A robot's wrist is driven from one side and needs a hollow stub axle on the other. The wrist's face is the datum: it has a Ø32 bore through its 6 mm wall, and four M3 threads on a 41 mm circle. The axle carries a 25 x 37 x 7 ball bearing whose near side lies 9 mm out. The ring that holds the bearing starts 8 mm out, inside a Ø55 bore in the forearm. Wires in a plastic liner go through the middle and need an 18 mm bore. Reckon with 600 N across the axle when the forearm rolls at full torque. We make 800 robots a year, one axle in each.

The bearing seat has to be ground, so the axle is C45 steel, turned, ground on the journal and blackened. The journal is Ø25.01, a light press in the inner ring.

A Ø49 flange, 4 mm thick, takes the four screws, and a 4 mm spigot centres it in the wrist with 0.04 mm of play. Between flange and journal a Ø28 shoulder sets the bearing 9 mm out. The screw heads end at 7 mm, so they turn 1 mm clear of the bearing's holder.

The journal can't meet the shoulder in a sharp corner, which no wheel can grind. The edge of the inner ring clears a radius of only 0.3 mm, and a larger one would hold the bearing off the shoulder. So the journal has a turned relief groove against the shoulder, 1 mm wide and 0.2 mm deep; it leaves 3.3 mm of wall over the bore.

Strength does not decide anything. At the flange the 600 N acts on an 8.5 mm lever, and the Ø28 by Ø18 section has a modulus of 1790 mm³, which gives 3 MPa. In the groove the lever is 3.5 mm and the modulus 1040 mm³, which gives 2 MPa. The bearing and the 18 mm bore set the sizes.

The model, in CadQuery:

```python
"""J5 pivot."""

import cadquery as cq

LEAD_IN = 0.5
SLIP = 0.04
RING_GRIP = {8: 0.005, 25: 0.01}
CLEAR = {3: 3.4, 4: 4.5, 5: 5.5, 6: 6.6, 8: 9}

PIVOT_SEAT = 32
PIVOT_JOURNAL, PIVOT_BORE = (25 + RING_GRIP[25], 9, 16), (18, -4, 16)  # the journal is ground
PIVOT_RELIEF = (PIVOT_JOURNAL[0] - 2 * 0.2, PIVOT_JOURNAL[1], PIVOT_JOURNAL[1] + 1)  # the grinding wheel runs out in this groove
PIVOT_STEPS = [(PIVOT_SEAT - SLIP, -4, 0), (49, 0, 4), (28, 4, 9), PIVOT_RELIEF, (PIVOT_JOURNAL[0], PIVOT_RELIEF[2], PIVOT_JOURNAL[2])], [PIVOT_BORE]
PIVOT_BOLTS = {"ring": 41, "count": 4, "start": 45, "d": 3, "grip": 4}


def step_line(steps, side):
    """(radius, z) along steps of (diameter, from, to), with a lead-in at each sharp edge; side is 1 outside and -1 in a bore."""
    points = []
    for k, (d, z0, z1) in enumerate(steps):
        for z, way, other in ((z0, 1, k - 1), (z1, -1, k + 1)):
            drop = side * (d - steps[other][0]) / 2 if 0 <= other < len(steps) else 1.5
            c = min(LEAD_IN, drop / 3, (z1 - z0) / 5)
            points += [(d / 2 - side * c, z), (d / 2, z + way * c)][::way] if c > 0 else [(d / 2, z)]
    return points


outside, inside = PIVOT_STEPS
part = (
    cq.Workplane("XZ")
    .polyline(step_line(outside, 1) + step_line(inside, -1)[::-1])
    .close()
    .revolve(360, (0, 0, 0), (0, 1, 0))
)

holes = (
    cq.Workplane("XY")
    .polarArray(PIVOT_BOLTS["ring"] / 2, PIVOT_BOLTS["start"], 360, PIVOT_BOLTS["count"])
    .circle(CLEAR[PIVOT_BOLTS["d"]] / 2)
    .extrude(PIVOT_BOLTS["grip"])
)

result = part.cut(holes)
```
